Outboard half of a toy robot's left foot, a shoe round the drive. Only tyre and rollers may touch the floor. In mm, from the floor, the ankle's axis and the foot's seam:

- Ankle pins: two, 3 across, 43 up, at 0 and 10 behind, ending 39.4 outboard. They locate this half.
- Shin: swings ±10° on the ankle, reaches 33 outboard.
- Tyre: 26 across, axle 10 behind and 13 up, from 1 to 9 outboard. The wheel's flange beside it, 23.4 across, reaches 10 outboard.
- Motor: its 10 mm end boss, 30 ahead and 19.3 up, ends 25.5 outboard. Stop it sliding out.
- Roller pins: 2 across, 50 ahead and 5.5 up, 31.5 behind and 6.5 up, ending 3.5 outboard. The rollers end 1.7 inboard. 3.5 N each.
- Inner half: screw sockets, 5.7 across, 54.5 ahead and 18 up, 33 behind and 24 up, reaching 10 outboard. Its lip, 0.9 thick and 1.1 inside the outline, reaches 1.2 outboard, save beside tyre and rollers.

Room: 70 ahead, 47 behind, 47 outboard. We build 100,000 a year.

The ankle pins locate this half, so nothing else may fight them. Their bores are about 3.1 mm, in a disc that starts at 33.4 mm, just outside the shin. The pins enter by 6 mm, and at least 1.4 mm of disc covers the bores. The two screw posts are 5.2 mm thick and so have 0.5 mm of play in their sockets. The roller pins would fight them in close bores: with the draft, a bore of 2.08 mm narrows to 1.97 mm, grips the 2 mm pin and so locates this half a second time. These bores therefore narrow from 2.41 to 2.3 mm, which leaves the pins at least 0.3 mm of play; only the inner half grips them.

I mould the half in ABS with 2 mm walls, parted on the seam and open at the top for the shin. The sole lies 1.5 mm above the floor. Its window for the tyre is 22.5 mm long. At the sole's inner face the tyre is 17.7 mm long, which leaves at least 2.4 mm at each end.

A hollow post, 8 mm across, ends 0.1 mm behind the motor's boss and so keeps the motor in. Small bosses hold the roller pins. They reach 1.5 mm past the seam and end 0.2 mm short of the rollers. Ribs tie them to the sole.

The model, in build123d:

```python
"""Left foot outer. X runs from the ankle's axis toward the heel, Y up from the floor, Z outboard from the seam."""

from functools import cache
from math import acos, copysign, cos, hypot, radians, sin, sqrt, tan
from build123d import *

ANKLE_Z = 43
FOOT_X = 52
WHEEL_X, WHEEL_Y, WHEEL_D = 57, 10, 26
WALL = 2
DRAFT = 1
CORE_DRAFT = 0.6
LIP = 1.2
SCREW = dict(d=2.6, head=4.9, high=2.15, pilot=2.08, post=5.2, clear=2.9, well=5.6)
SPIGOT = 1
WELL_FLOOR = 1.8
PIN_D = 3
SHAFT_D = 2
SNUG = 0.08
LEAD = 0.4
SHUT_OFF = 4  # lean of a notch's sides, where the mould's halves shut on each other
SOCKET_PLAY, LOOSE_SOCKET_PLAY = 0.2, 0.5  # of a screw post in its well; where pins locate the two halves
PIN_DRAFT, PILOT_DRAFT, PILOT_MOST = 0.2, 0.5, 10  # of the core pins for bores and for screw posts; the deepest of these, in diameters
LINK_Y = 10
FOOT = [(1.5, -60, 39, 38, 34.5, 0.5), (5, -63.8, 41.6, 41.2, 37.4, 0.5), (11, -66, 43, 42.4, 38.5, 0.5), (19, -64.5, 42.6, 41.2, 37.6, 0.5),
        (26, -61, 41.5, 39, 35.8, 0.52), (32, -56.4, 40.4, 34.6, 32, 0.54), (36.6, -51, 39, 28.4, 26.4, 0.56), (39.4, -46, 37.6, 22.4, 21, 0.6)]
FOOT_MOUTH = [(z, -43.4, 33.2, 33.3, 31.9, 0.48) for z in (24, 42, 60)]
TOE_CREASE, TOE_BEVEL = [(22, 0), (26.4, 15), (28.6, 30), (29, 45)], [(-68.5, 14), (-62, 4.8), (-40, 1)]
TOE_CAP = [(13.4, 0), (24, 0), (28.6, 17.5), (14.4, 18.5)]
ANKLE_D = 27
ANKLE_IN = (33.4, 32)
ANKLE_OUT = (42, 40.5)
ANKLE_FLOOR = 1.9
FOOT_SCREWS, FOOT_LEVEL = [(-54.5, 18), (33, 24)], 10
ROLLER_W = 9.6
ROLLER_X = 45.5
ROLLER_PIN_L = 20
TYRE_WINDOW, ROLLER_WINDOW = 22.5, 11.9  # in the sole
ROLLERS = [(-50, 5.5), (31.5, 6.5)]  # the heel's roller stands clear of the floor, so that the tyre bears; it catches a rock backward
MODULE = 0.5
MOTOR_TEETH, WHEEL_TEETH, PINION_TEETH, AXLE_TEETH = 10, 30, 11, 29
SHAFTS = [MODULE / 2 * (AXLE_TEETH + PINION_TEETH + k * (WHEEL_TEETH + PINION_TEETH)) for k in range(3)]
MOTOR_AT = SHAFTS[-1] + MODULE / 2 * (WHEEL_TEETH + MOTOR_TEETH)
CASE_X = 34
CASE_SLOPE = 9
CASE_WALL = 1.2
CASE_ROOM = 15.3
LID_T = 1.6
CASE_LUGS = (-13, 56)
MOTOR_L = 25
TYRE_W = 8


def both(points):
    """A symmetric outline from its right half, given from bottom to top."""
    return [*points, *[(-x, y) for x, y in reversed(points) if x]]


def oblong(width, height, x=0, y=0):
    return [(x + a * width / 2, y + b * height / 2) for a, b in ((-1, -1), (1, -1), (1, 1), (-1, 1))]


def polar(r, angle, x=0, y=0):
    return x + r * cos(radians(angle)), y + r * sin(radians(angle))


def grown(points, by):
    """The counter-clockwise polygon with each side moved outward."""
    out = []
    for p, q, r in zip([points[-1], *points], points, [*points[1:], points[0]]):
        a, b = ((Vector(*t) - Vector(*s)).normalized() for s, t in ((p, q), (q, r)))
        out.append((q[0] + by * (a.Y + b.Y) / (1 + a.dot(b)), q[1] - by * (a.X + b.X) / (1 + a.dot(b))))
    return out


def outline(points, z, radius=0):
    """A closed polygon at height z, its corners rounded as far as its sides allow."""
    if not radius:
        return Wire.make_polygon([(x, y, z) for x, y in points])
    corners, arcs = [Vector(x, y, z) for x, y in points], []
    for p, q, r in zip([corners[-1], *corners], corners, [*corners[1:], corners[0]]):
        a, b = (p - q).normalized(), (r - q).normalized()
        run = min(radius / tan(acos(a.dot(b)) / 2), 0.42 * (p - q).length, 0.42 * (r - q).length)
        arcs.append(Edge.make_tangent_arc(q + a * run, -a, q + b * run))
    return Wire([e for arc, after in zip(arcs, [*arcs[1:], arcs[0]]) for e in (arc, Edge.make_line(arc @ 1, after @ 0))])


def prism(points, z0, z1, draft=0, radius=0):
    """The outline at z0, carried to z1; a positive draft narrows it on the way."""
    if not draft:
        return Solid.extrude(Face(outline(points, z0, radius)), (0, 0, z1 - z0))
    return Solid.make_loft([outline(points, z0, radius), outline(grown(points, -abs(z1 - z0) * tan(radians(draft))), z1, radius)], ruled=True)


def block(x0, x1, y0, y1, z0, z1, draft=0):
    return prism(oblong(abs(x1 - x0), abs(y1 - y0), (x0 + x1) / 2, (y0 + y1) / 2), z0, z1, draft)


def peg(at, d, z0, z1, draft=0):
    """A round peg of diameter d at z0; a positive draft narrows it toward z1."""
    place, end = Plane((*at, z0), z_dir=(0, 0, z1 - z0)), d - 2 * abs(z1 - z0) * tan(radians(draft))
    return Solid.make_cone(d / 2, end / 2, abs(z1 - z0), place) if draft else Solid.make_cylinder(d / 2, abs(z1 - z0), place)


def doorway(x, width, y0, y1, high):
    """A notch in a wall that runs along X, of that width at its roof; its sides lean for the mould's shut-off."""
    low = -3
    rise, through, middle = high - low, abs(y1 - y0), (y0 + y1) / 2
    return Solid.make_loft([outline(oblong(width + 2 * rise * tan(radians(SHUT_OFF)), through, x, middle), low),
                            outline(oblong(width, through - 2 * rise * tan(radians(DRAFT)), x, middle), high)], ruled=True)


def crosswise(points, x0, x1):
    """An outline of (y, z), carried along X."""
    return Solid.extrude(Face(Wire.make_polygon([(x0, y, z) for y, z in points])), (x1 - x0, 0, 0))


def turned(points):
    """A full turn about Z of an outline of (radius, z)."""
    return Solid.revolve(Face(Wire.make_polygon([(r, 0, z) for r, z in points])), 360, Axis.Z)


def bore(at, d, mouth, end, lead=LEAD, before=1):
    """A pin's bore, of diameter d at its end, with a lead-in at its mouth."""
    way, wide = copysign(1, end - mouth), d / 2 + abs(end - mouth) * tan(radians(PIN_DRAFT))
    return Pos(*at) * turned([(0, mouth - way * before), (wide + lead, mouth - way * before), (wide + lead, mouth), (wide, mouth + way * lead), (d / 2, end),
                              (0, end)])


def smooth(rows, count=300):
    """Many rows on curves that pass through the given ones without overshooting them."""
    steps = [hypot(b[0] - a[0], max(abs(v - u) for u, v in zip(a[1:5], b[1:5]))) for a, b in zip(rows, rows[1:])]
    rates = [[(v - u) / h for u, v in zip(a, b)] for a, b, h in zip(rows, rows[1:], steps)]
    slopes = [rates[0], *([2 * p * q / (p + q) if p * q > 0 else 0 for p, q in zip(a, b)] for a, b in zip(rates, rates[1:])), rates[-1]]
    out = []
    for i in range(count + 1):
        s, k = i * sum(steps) / count, 0
        while k < len(steps) - 1 and s > steps[k]:
            s, k = s - steps[k], k + 1
        t, h = s / steps[k], steps[k]
        out.append([(1 + 2 * t) * (1 - t) ** 2 * a + t * (1 - t) ** 2 * h * p + t * t * (3 - 2 * t) * b + t * t * (t - 1) * h * q
                    for a, b, p, q in zip(rows[k], rows[k + 1], slopes[k], slopes[k + 1])])
    return out


def arch(station, lo, hi, crown, full, lean, across):
    """One section of a half skin: an arch from lo to hi that leaves the seam with draft."""
    poles = [(a + (c - a) * full, b + (d - b) * full) for a, b, c, d in ((1, 0, 1, 0), (1, 0.45, 1, 1), (0.77, 0.9, 1, 1.02), (0.3, 1.17, 0.95, 1.02))]
    rise = crown * 64 / (7 * poles[1][1] + 21 * poles[2][1] + 35 * poles[3][1])
    half = [(a * ((hi - lo) / 2 - b * rise * tan(radians(1.5 * DRAFT))), b * rise) for a, b in poles]
    points = [((lo + hi) / 2 + a, station + lean * z, z) for a, z in [*[(-a, z) for a, z in half], *reversed(half)]]
    return Edge.make_bezier(*[(y, x, z) if across else (x, y, z) for x, y, z in points])


def skin(rows, inset, first=True, across=False):
    """Half of a sculpted body, lofted along Y (across: along X) and shrunk all round by inset; its end faces have draft."""
    fine, count, arches = smooth(rows), min(2 * len(rows) + 1, 19), []
    start, end = rows[0][0], rows[-1][0]
    for i in range(count):
        row = fine[round(i * (len(fine) - 1) / (count - 1))]
        share = (row[0] - start) / (end - start)
        station = row[0] + inset * (1 - 2 * share)
        near = [(r, copysign(sqrt(inset ** 2 - (r[0] - station) ** 2), inset)) for r in fine if abs(r[0] - station) < abs(inset)] or [(row, 0)]
        if inset < 0 and i in (0, count - 1):
            near = [(row, inset / 2)]
        inward, outward = (min, max) if inset > 0 else (max, min)
        lo, hi = outward(r[1] + t for r, t in near), inward(r[2] - t for r, t in near)
        crown = inward(r[3 if first else 4] - t for r, t in near)
        arches.append(arch(station, lo, hi, crown, row[5], (1 - 2 * share) * tan(radians(DRAFT)), across))
    top = Shell.make_loft([Wire([a]) for a in arches]).face()
    edges = top.edges().sort_by(lambda e: (e @ 0.5).Z)
    chords = [Edge.make_line(e @ 0, e @ 1) for e in edges[2:]]
    solid = Solid(Shell([top, Face(Wire([*edges[:2], *chords])), *[Face(Wire([e, c])) for e, c in zip(edges[2:], chords)]]))
    return solid.fix()


def footprint(solid):
    """The face on which a half skin lies on the seam."""
    edges = [e for f in solid.faces() if f.geom_type == GeomType.PLANE and abs(f.center().Z) < 1e-4 for e in f.edges()]
    return Face(Wire([e for e in edges if edges.count(e) == 1]))


def shell(form, first, outer=None, room=None):
    """A half shell of even wall from form(inset, first). The first half has a rebate round its rim, the second the lip that enters it."""
    room = room or form(WALL, first)
    hollow = (outer or form(0, first)).cut(room)
    if first:
        return hollow.cut(Solid.extrude(footprint(form(WALL / 2, first)), (0, 0, LIP + 0.2)))
    rim = Face(footprint(form(WALL / 2 + 0.08, first)).outer_wire(), [footprint(room).outer_wire()])
    return hollow.fuse(Solid.extrude(rim, (0, 0, -LIP)), glue=True)


def inside(form, first, *features):
    """Posts and ribs, ended in the middle of the wall that they grow from."""
    beyond = block(-400, 400, -400, 400, 0, 100).cut(form(WALL / 2 - 0.15, first))
    return [s for feature in features for s in feature.cut(beyond).solids()]


def post(at, level=0, size=SCREW, spigot=SPIGOT):
    """A screw post that ends at level, and goes on into its well's socket; it is cored down to the wall, so that the skin doesn't sink."""
    mouth = level - spigot
    return peg(at, size["post"], mouth, 50, -CORE_DRAFT).cut(peg(at, size["pilot"] + 0.1, mouth, mouth + PILOT_MOST * size["pilot"], PILOT_DRAFT))


def well(at, level=0, size=SCREW):
    """The tube in which a screw's head sinks, reaching to the post at level in the other half."""
    return peg(at, size["well"] + 2.6, -level, 50, -CORE_DRAFT)


def well_bore(at, level=0, size=SCREW, spigot=SPIGOT, play=SOCKET_PLAY):
    seat, r = spigot + WELL_FLOOR - level, size["well"] / 2
    socket = [((size["post"] + play) / 2, -level - 1), ((size["post"] + play) / 2, spigot - level)] if spigot else []
    return Pos(*at) * turned([(0, -level - 1), *socket, (size["clear"] / 2, spigot - level if spigot else -level - 1), (size["clear"] / 2, seat), (r, seat),
                              (r + 60 * tan(radians(CORE_DRAFT)), seat + 60), (0, seat + 60)])


def disc(at, d, z0, z1, notches):
    """A joint's cover: a chamfered disc with notches round its rim."""
    r = d / 2
    cover = turned([(0, z0), (r + (z1 - 2.6 - z0) * tan(radians(DRAFT)) - 0.2, z0), (r - 0.2, z1 - 2.6), (r - 2.4, z1), (r - 5, z1), (r - 5.5, z1 - 0.5),
                    (0, z1 - 0.5)])
    return Pos(*at) * cover.cut(*[Rot(0, 0, 360 * (k + 0.5) / notches) * block(r - 1.7, r + 1, -0.9, 0.9, z1 - 2, z1 + 1, -3) for k in range(notches)])


def drive_point(along_train):
    """A point of the gear train, seen from the side of the foot."""
    return polar(along_train, 180 - CASE_SLOPE, WHEEL_Y, WHEEL_D / 2)


@cache
def foot_form(inset, first):
    return skin(FOOT, inset, first) & prism(grown([*TOE_BEVEL, (50, TOE_BEVEL[-1][1] - 3), (50, 50), (TOE_BEVEL[0][0], 50)], -inset), 0, 50, DRAFT)


@cache
def foot_half(first):
    """A shoe, open at the top for the shin; both ankle pins are pressed into the inner ankle disc, and the outer one closes on their ends."""
    k, ankle, pins = not first, (0, ANKLE_Z), [(0, ANKLE_Z), (LINK_Y, ANKLE_Z)]
    near, far, sole = ANKLE_IN[k], ANKLE_OUT[k], FOOT[0][0]
    strap = both([(7.5, 21), (11.4, 36.5)])
    roller_in, roller_out = FOOT_X - ROLLER_X + ROLLER_W / 2 + 0.2, FOOT_X - ROLLER_X - ROLLER_W / 2 - 0.2
    start = -roller_out if first else roller_in
    with BuildPart() as outer:
        add(foot_form(0, first))
        add(skin(FOOT, -0.9, first) & crosswise([(50, 0), (50, TOE_CREASE[-1][1]), *reversed(TOE_CREASE)], -75, -8))  # it ends in the strap
        add(skin(FOOT, -0.45, first) & crosswise(TOE_CAP, -75, -40))
        add([disc(ankle, ANKLE_D, 20, far, 12), prism(strap, 20, far - 2.8, DRAFT, 2)])
    with BuildPart() as foot:
        add(shell(foot_form, first, outer.part))
        mouth = skin(FOOT_MOUTH, 0, first)
        add([mouth, Solid.extrude(footprint(mouth), (0, 0, -3))], mode=Mode.SUBTRACT)
        add([peg(ankle, ANKLE_D - 4.2, 28, far - 2.4, DRAFT), prism(both([(5.6, 23), (8.4, 36)]), 28, far - 4.8, DRAFT, 0.8)], mode=Mode.SUBTRACT)
        add([peg(at, PIN_D + 2.4, near, far - 2.3, -DRAFT) for at in pins])
        add([bore(at, PIN_D + SNUG if first else PIN_D - 0.07, near, far - ANKLE_FLOOR, before=3) for at in pins], mode=Mode.SUBTRACT)
        if first:
            add(doorway(WHEEL_Y, TYRE_WINDOW, 0, sole + 3, WHEEL_X - FOOT_X + TYRE_W / 2 + 2), mode=Mode.SUBTRACT)
            motor_end = CASE_X + CASE_ROOM + CASE_WALL + MOTOR_L + 2.1 - FOOT_X
            posts = [peg(drive_point(MOTOR_AT), 8, motor_end, 50, -CORE_DRAFT).cut(peg(drive_point(MOTOR_AT), 5.2, motor_end, 50, CORE_DRAFT))]
        else:
            add([doorway(y, ROLLER_WINDOW, 0, sole + 5, roller_in) for y, _ in ROLLERS], mode=Mode.SUBTRACT)
            add(block(WHEEL_Y - 9, WHEEL_Y + 6, sole + 1.3, sole + 4, -3, FOOT_X - CASE_X + LID_T + 1, DRAFT), mode=Mode.SUBTRACT)  # room for the gear case
            add(block(WHEEL_Y - 11.5, WHEEL_Y + 11.5, 0, sole + 4.5, -3, 0), mode=Mode.SUBTRACT)  # the lip is left out beside the tyre
            posts = [post(drive_point(at), FOOT_X - CASE_X + LID_T, spigot=0) for at in CASE_LUGS]
        bearers = [prism(both([(2, sole + 1.2), (2, z + 2)]), max(start, 0), 50, -CORE_DRAFT, 1.6).moved(Pos(y, 0)) for y, z in ROLLERS]
        add(inside(foot_form, first, *posts, *bearers, *[post(at, FOOT_LEVEL) if first else well(at, FOOT_LEVEL) for at in FOOT_SCREWS]))
        if first:
            add([peg(at, SHAFT_D + 1.9, start, 0.5) for at in ROLLERS])
        roller_bore = SHAFT_D + (0.41 if first else 0.08)  # the inner half grips the roller pins; the outer leaves them play, as the ankle pins locate it
        add([peg(at, roller_bore, start, start + (ROLLER_PIN_L - ROLLER_W) / 2, CORE_DRAFT) for at in ROLLERS], mode=Mode.SUBTRACT)
        if not first:
            add([well_bore(at, FOOT_LEVEL, play=LOOSE_SOCKET_PLAY) for at in FOOT_SCREWS], mode=Mode.SUBTRACT)
    return foot.part


result = foot_half(True)
```
